- Small gear that carries motion from a toy robot's drive to a dome on its removable dinosaur head.
- Datum: distances run out from the robot's middle plane.
- Driver: 32 teeth, module 0.8, 20.8 mm from this gear's axis, teeth from 39 to 42.
- Driven gear: 42 teeth, 24.8 mm away, teeth from 39.5 to 42.5.
- Fixed ABS post: 6.8 mm across at the head's wall (39.2), slightly tapered, up to 41.8. A tusk's boss at 41.9 keeps the gear on.
- Wheel rim: inner face at 42.7. It passes over part of this gear.
- The gear drops sideways into mesh with the driver each time the head is fitted, by a child.
- About 247 rpm, light load, no grease, dust. 100,000 a year.

Both centre distances lead to the same answer: at module 0.8 they ask for 20 teeth. The gear runs dry on an ABS post, so it is acetal, which slides well on ABS.

The room is narrow. The gear lies from 39.4 to 41.7, so it is 2.3 mm wide. That leaves 0.2 mm at the head's wall, 0.2 mm at the tusk's boss and 1 mm to the turning wheel rim. The bore is 7.0 mm, at least 0.2 mm over the post. The teeth are slightly thinned for backlash, which also helps when the gear drops into mesh.

It is injection moulded in a three-plate mould, so that the melt enters close to the hub and no gate mark lies on the teeth. The gate sits in a ring-shaped recess 0.8 mm deep, where its stub cannot touch the tusk.

The model, in build123d:

```python
"""Dome idler."""

import math
from build123d import *

LOW_DRAFT = 0.6
LEAD_IN = 0.3
END_FLOAT = 0.2


def polar(r, angle, centre=(0, 0)):
    return centre[0] + r * math.cos(math.radians(angle)), centre[1] + r * math.sin(math.radians(angle))


def slope(angle):
    return math.tan(math.radians(angle))


HALF_WIDTH = 37.5
OUTER_MODULE = 0.8
OUTER_BACKLASH = 0.14
TRIM_WALL = 1.5
TRIM_GAP = 0.2
HEAD_X = HALF_WIDTH + TRIM_GAP + TRIM_WALL
IDLER_TEETH = 20
IDLER_GATE_R = 5.2
IDLER_RECESS_H = 0.8
IDLER_FACE_X = 41.7
IDLER_STEP_D = 6.8
DOME_GEAR_X = HEAD_X + END_FLOAT


def post(a, b, d, mode=Mode.ADD, draft=LOW_DRAFT):
    """A round boss or core from point a, where it is d across, narrowing to point b."""
    way = Vector(b) - Vector(a)
    plane = Plane(a, z_dir=way)
    if draft:
        add(Solid.make_cone(d / 2, d / 2 - way.length * slope(draft), way.length, plane), mode=mode)
    else:
        add(Solid.make_cylinder(d / 2, way.length, plane), mode=mode)


def hole(a, b, d, lead_in=LEAD_IN, draft=0.0):
    """A cored hole from its mouth a, which has a lead-in, to b, where it is d across."""
    way = Vector(b) - Vector(a)
    mouth = d + 2 * way.length * slope(draft)
    post(a, b, mouth, Mode.SUBTRACT, draft)
    if lead_in:
        add(Solid.make_cone(mouth / 2 + lead_in, mouth / 2 - 0.1, lead_in + 0.1, Plane(a, z_dir=way)), mode=Mode.SUBTRACT)


def turned(*corners, mode=Mode.ADD):
    """Revolves the section with these (radius, z) corners about z."""
    revolve(Face(Wire.make_polygon([(r, 0, z) for r, z in corners])), Axis.Z, mode=mode)


def drawn(shape, plane, start, end, draft=0.0, mode=Mode.ADD):
    """Extrudes a flat shape from start to end along the plane's normal, narrowing by the draft."""
    for face in (plane.offset(start) * shape).faces():
        face = face if face.normal_at().dot(plane.z_dir) * (end - start) > 0 else -face
        extrude(face, abs(end - start), taper=draft, mode=mode)


def gear(module, teeth, shift=0.0, thinning=0.0, topping=0.0):
    """Involute outline, 20 degrees, with a tooth on +x."""
    pitch_r, pressure = module * teeth / 2, math.radians(20)
    base_r, tip_r, root_r = pitch_r * math.cos(pressure), pitch_r + module * (1 + shift) - topping, pitch_r - module * (1.25 - shift)
    thick = module * (math.pi / 2 + 2 * shift * math.tan(pressure)) - thinning

    def half(r):
        roll = math.acos(min(base_r / r, 1))
        return math.degrees(thick / (2 * pitch_r) + math.tan(pressure) - pressure - math.tan(roll) + roll)

    foot_r = base_r if base_r > root_r + 0.1 else root_r
    flank, edges = (foot_r, (foot_r + tip_r) / 2, tip_r), []
    for k in range(teeth):
        at, pitch = 360 * k / teeth, 360 / teeth
        up, down = [polar(r, at - half(r)) for r in flank], [polar(r, at + half(r)) for r in flank[::-1]]
        before, after, following = (polar(root_r, a) for a in (at - half(root_r), at + half(root_r), at + pitch - half(root_r)))
        edges += [Edge.make_three_point_arc(*up), Edge.make_line(up[-1], down[0]), Edge.make_three_point_arc(*down), Edge.make_line(after, following)]
        if foot_r > root_r:
            edges += [Edge.make_line(before, up[0]), Edge.make_line(down[-1], after)]
    return Face(Wire(edges))


TOP = Plane.XY

face = IDLER_FACE_X
with BuildPart() as idler:
    drawn(gear(OUTER_MODULE, IDLER_TEETH, 0, OUTER_BACKLASH / 2), TOP, DOME_GEAR_X, face)
    inner, outer, floor = IDLER_GATE_R - 1.1, IDLER_GATE_R + 1.1, face - IDLER_RECESS_H
    turned((inner, face), (inner + 0.2, floor), (outer - 0.2, floor), (outer, face), mode=Mode.SUBTRACT)  # the gate lies in this recess
    hole((0, 0, DOME_GEAR_X), (0, 0, face), IDLER_STEP_D + 0.2)

result = idler.part
```
